- Job: an upright inside a vehicle's equipment box. One pair holds the end plate of a sliding battery; another pair holds an upright plate of switchgear.
- Datum: the box floor's upper face, a sheet 1.5 mm thick.
- Plates to hold: 6.35 mm thick, with 10 mm holes 62.6 and 212.6 mm above the floor. Their M8 × 16 bolts are reached from the door side only.
- Beside it: a fixed steel angle, 44.5 mm high, runs along the battery's way.
- Headroom: 320 mm.
- Load: half of a 95 kg battery at 1 g along its slide, 466 N, shared by the two bolts.
- Dry, but shaken. The machine's yearly output needs 240.

Nuts behind the plate couldn't be reached, so the bearer itself must hold the threads. Flat bar of 38.1 × 12.7 mm in S235 does that: the M8 bolts reach 9.6 mm into it past the plate.

The floor sheet is too thin to hold an upright alone, so the bar's edge is also welded to the angle beside it. Above the angle it bends freely. At the lower hole the upper bolt's 233 N acts on 150 mm, or 35 N m, and the net section sees 43 MPa. Bar of 6 mm would see about 190 MPa and hold too little thread.

The length of 230 mm leaves 17 mm above the upper hole. The bar is sawn, drilled and tapped at 62.6 and 212.6 mm. The threads are masked for painting, and the plates' 10 mm holes take up welding scatter.

The part in build123d (millimetres):

```python
"""Bearer. Upright flat bar, tapped M8 for the battery's ear or the electrics plate; its bolts face a door.

Drawn lying down: y is the height above the floor's upper face, and the plate bears on z = 0."""

from build123d import *

INCH = 25.4
RAIL_H = 1.875 * INCH
PANEL_T = 1.52
HEIGHT = 1960
BOX_Z = 1585
SIDES = ENDS = (-1, 1)
FRAME_TOP = HEIGHT - PANEL_T
FLOOR_Z = BOX_Z + RAIL_H
END_TOP = FRAME_TOP - RAIL_H
END_H = END_TOP - FLOOR_Z
BAY_Z, TRAY_Z = FLOOR_Z + PANEL_T, FLOOR_Z + END_H / 2
BEARER_W, BEARER_T, BEARER_L, BEARER_HOLES = 1.5 * INCH, 0.5 * INCH, 230, 150
BEARER_Z = [TRAY_Z + e * BEARER_HOLES / 2 for e in ENDS]
BEARER_TAPS = [(0, z - BAY_Z) for z in BEARER_Z]

with BuildPart() as bar:
    Box(BEARER_W, BEARER_L, BEARER_T, align=(Align.CENTER, Align.MIN, Align.MAX))
    with Locations(*BEARER_TAPS):
        Hole(8 / 2)

result = bar.part
```
